- Wheel rim for a toy car. A child pushes it onto the axle and pulls it off again, with less than 25 N.
- Datum: the tip of the axle, where the wheel's outer side should end. Going inward, the axle has a domed bead of 4 mm, 2 mm long with a 45 degree ramp behind it, then a 3.2 mm neck, 1.2 mm long, then a 4 mm shaft with a flat 1.6 mm from the axis. A slit, 1 mm wide and 7 mm deep, stands square to the flat and lets the bead close parallel to it.
- A loose sleeve, 7.5 mm across, bears on the wheel's inner side. Pushed back, it ends 10.45 mm from the tip; leave 0.2 to 0.3 mm of play.
- Tyre: soft, 21.4 mm bore when free, 8.5 mm wide, 32.5 mm outside. It must not creep off sideways.
- Load: up to 11 N on one wheel.
- 80,000 a year.

The tyre needs a bed with a lip on each side. The bed is 22 mm across, which stretches the 21.4 mm bore by 3%, and the lips rise 0.5 mm to 23 mm.

The hub is 10.2 mm long. Its inner 7 mm fit the shaft and its flat with 0.15 mm of play, so the wheel is keyed and runs true. Then comes a throat, 3.4 mm across in the direction in which the slit closes: it clears the 3.2 mm neck but holds the 4 mm bead. A ramp on its outer side lets the bead pull back through.

ABS, injection moulded, is stiff enough and looks good on an outer face. A solid wheel would sink, so an 8.5 mm deep dish leaves about 1 mm under the bed and a 1.2 mm web. Two slides form the bed between the lips. The plastic enters at the back of the web, where nothing bears.

The part in CadQuery (millimetres):

```python
"""Rim. A deep dish toward +z, a bed between two lips, and a hub that the axle's bead snaps through both ways.

z = 0 is the middle of the wheel's width; the axle's tip lies at z = 5.1, and inward is -z."""

from math import radians, tan
import cadquery as cq

FIT = 0.2  # the throat is so much wider than the axle's neck
LEAD_IN = 0.3
DRAFT = 1
TYRE_W = 8.5
RIM_D, RIM_BED_D, RIM_W, RIM_LIP = 23, 22, 10.2, 0.5
DISH_D, DISH_DEPTH, RIM_WEB = 20, 8.5, 1.2
HUB_D, HUB_FOOT_D = 6.6, 7.4
HUB_MOUTH_D = 4.6
AXLE_D = 4
AXLE_FLAT = 1.6  # from the axis; it keys the wheel
AXLE_NECK_D, AXLE_NECK_L = 3.2, 1.2
AXLE_NOSE_L = 1.3
AXLE_BEAD_LAND, AXLE_BACK_RAMP = 0.3, 45  # the ramp lets a wheel pull off again by hand
AXLE_BACK_L = (AXLE_D - AXLE_NECK_D) / 2 / tan(radians(AXLE_BACK_RAMP))
AXLE_BEAD_L = AXLE_NOSE_L + AXLE_BEAD_LAND + AXLE_BACK_L
HUB_SHOULDER = RIM_W / 2 - AXLE_BEAD_L - AXLE_NECK_L  # stops a wheel on its axle, from the wheel's middle
HUB_PLAY = 0.15  # the wheel slides on by hand
SIDES = (-1, 1)  # left, right


def keyed(diameter, flat, play):
    """The seat for a shaft with a flat toward +y."""
    beyond_flat = (
        cq.Workplane("XY", origin=(0, flat + play / 2, HUB_SHOULDER))
        .rect(2 * diameter, diameter, centered=(True, False))
        .extrude(-RIM_W)
    )
    return (
        cq.Workplane("XY", origin=(0, 0, HUB_SHOULDER))
        .circle((diameter + play) / 2)
        .extrude(-RIM_W)
        .cut(beyond_flat)
    )


def hub_mouth():
    """The room of a hub's outer end: a round mouth, and two ramps down to a lens-shaped neck, which the bead passes when its slit closes."""
    face, bore, flare = RIM_W / 2, (AXLE_D + HUB_PLAY) / 2, HUB_D / 2
    ledge = face - AXLE_BEAD_L
    top = ledge + (flare - bore) / tan(radians(AXLE_BACK_RAMP))
    funnel = (
        cq.Workplane("XZ")
        .polyline([(0, HUB_SHOULDER), (bore, HUB_SHOULDER), (bore, ledge), (flare, top), (flare, face), (0, face)])
        .close()
        .revolve(360, (0, 0, 0), (0, 1, 0))
    )
    room = cq.Workplane("XY", origin=(0, 0, HUB_SHOULDER)).circle(HUB_MOUTH_D / 2).extrude(face - HUB_SHOULDER)
    for side in SIDES:
        room = room.intersect(funnel.translate((side * (bore - (AXLE_NECK_D + FIT) / 2), 0, 0)))
    return room


face, bed, lip, floor = RIM_W / 2, TYRE_W / 2, TYRE_W / 2 + RIM_LIP, RIM_W / 2 - DISH_DEPTH
dish, back = DISH_D / 2, floor - RIM_WEB
rim = (
    cq.Workplane("XZ")
    .polyline([
        (0, -face), (HUB_FOOT_D / 2, -face), (HUB_FOOT_D / 2, back), (dish - LEAD_IN, back), (dish, -face), (RIM_D / 2, -lip),
        (RIM_D / 2, -bed), (RIM_BED_D / 2, -bed), (RIM_BED_D / 2, bed), (RIM_D / 2, bed), (RIM_D / 2, lip), (dish, face),
        (dish - DISH_DEPTH * tan(radians(DRAFT)), floor), (HUB_FOOT_D / 2, floor), (HUB_D / 2, face), (0, face),
    ])
    .close()
    .revolve(360, (0, 0, 0), (0, 1, 0))
)
entry = (AXLE_D + HUB_PLAY) / 2 + LEAD_IN
lead_in = cq.Workplane(obj=cq.Solid.makeCone(entry, AXLE_FLAT, entry - AXLE_FLAT, pnt=cq.Vector(0, 0, -face)))

result = rim.cut(keyed(AXLE_D, AXLE_FLAT, HUB_PLAY)).cut(lead_in).cut(hub_mouth())
```
